Each slot of a 400 V motor stator needs insulation between its two coils and the iron, and between the coils themselves.

The stack is 70 mm long with twelve slots between parallel-sided teeth 11 mm wide. A slot runs from 40 mm radius to its floor at 56 mm, has corners of 0.5 mm radius, and opens to the bore by 3 mm. One side of each of two coils lies in it, with 2.4 mm between them for the winding needle. From wire to iron we want 3.5 mm of creepage at both ends.

The winding may reach 150 °C before it trips, and the whole stator is impregnated with resin afterwards. The insulation goes in before winding, from the end. 48,000 a year.

One sheet can do both jobs. It lines the two flanks and the floor, turns in behind the tooth tips, and ends in two 12 mm flaps. The flaps stay out of the needle's way during winding and are then tucked into the 2.4 mm gap between the coils. For the last few millimetres before the floor, the gap itself and the resin part them.

I use aramid paper, 0.25 mm thick: it bears the heat, folds without cracking and soaks up the resin, which fixes it. At 48,000 a year it is cut on a steel-rule die and folded hot over a form, from the flaps inward.

The length is 70 + 2 × 3.5 = 77 mm, so it stands out by the creepage at both ends. Bends have 0.3 mm inside radius, and 0.05 mm of play to the iron lets it slide in.

The part in CadQuery (millimetres):

```python
"""Slot liner. One sheet lines the whole slot and stands out at both ends; after winding, its flaps are tucked in between the two coils."""

from math import cos, pi, radians, sin, tan
import cadquery as cq

TEETH = 12
SHEET_T, SHEETS = 0.35, 200
STACK_L = SHEET_T * SHEETS
TOOTH_W = 11
TIP_BACK = 40
SLOT_FLOOR = 56
CREEPAGE = 3.5  # from wire to iron, round the ends of the slot liners
LINER_T = 0.25
LINER_PLAY = 0.05
LINER_BEND_R = 0.3
LINER_FLAP = 12
LINER_L = STACK_L + 2 * CREEPAGE
PHASE_GAP = 2.4


def slope(length, angle):
    return length * tan(radians(angle))


def coil_half_width(x):
    return slope(x, 180 / TEETH) - PHASE_GAP / 2


def liner_folds():
    """The middle of the paper in the slot on +x: from a flap's end round one coil, along the floor and round the other coil to the other flap's end."""
    inner, outer, flank = (edge + way * (LINER_PLAY + LINER_T / 2) for edge, way in ((TIP_BACK, 1), (SLOT_FLOOR, -1), (TOOTH_W / 2, 1)))
    flap = [(x, coil_half_width(x) + LINER_T) for x in (inner + LINER_FLAP, inner)]
    c, s = cos(pi / TEETH), sin(pi / TEETH)
    half = [cq.Vector(x * c + y * s, y * c - x * s) for x, y in (*flap, (inner, flank), (outer, flank))]
    return [*half, cq.Vector(outer / c, 0), *[cq.Vector(p.x, -p.y) for p in reversed(half)]]


def paper_side(folds, distance):
    """The folds moved sideways, to the left of their run, with mitred corners."""
    normals = [cq.Vector(0, 0, 1).cross((b - a).normalized()) for a, b in zip(folds, folds[1:])]
    corners = zip(folds, [normals[0], *normals], [*normals, normals[-1]])
    return [p + (m + n) * (distance / (1 + m.dot(n))) for p, m, n in corners]


# every fold turns left, so the left side is the inside of the bends
inside = paper_side(liner_folds(), LINER_T / 2)
outside = paper_side(liner_folds(), -LINER_T / 2)
outline = cq.Wire.assembleEdges(
    [
        *cq.Wire.makePolygon(inside).fillet(LINER_BEND_R).Edges(),
        cq.Edge.makeLine(inside[-1], outside[-1]),
        *cq.Wire.makePolygon(outside[::-1]).fillet(LINER_BEND_R + LINER_T).Edges(),
        cq.Edge.makeLine(outside[0], inside[0]),
    ]
)

liner = cq.Workplane("XY").add(outline).toPending().extrude(LINER_L)

result = liner
```
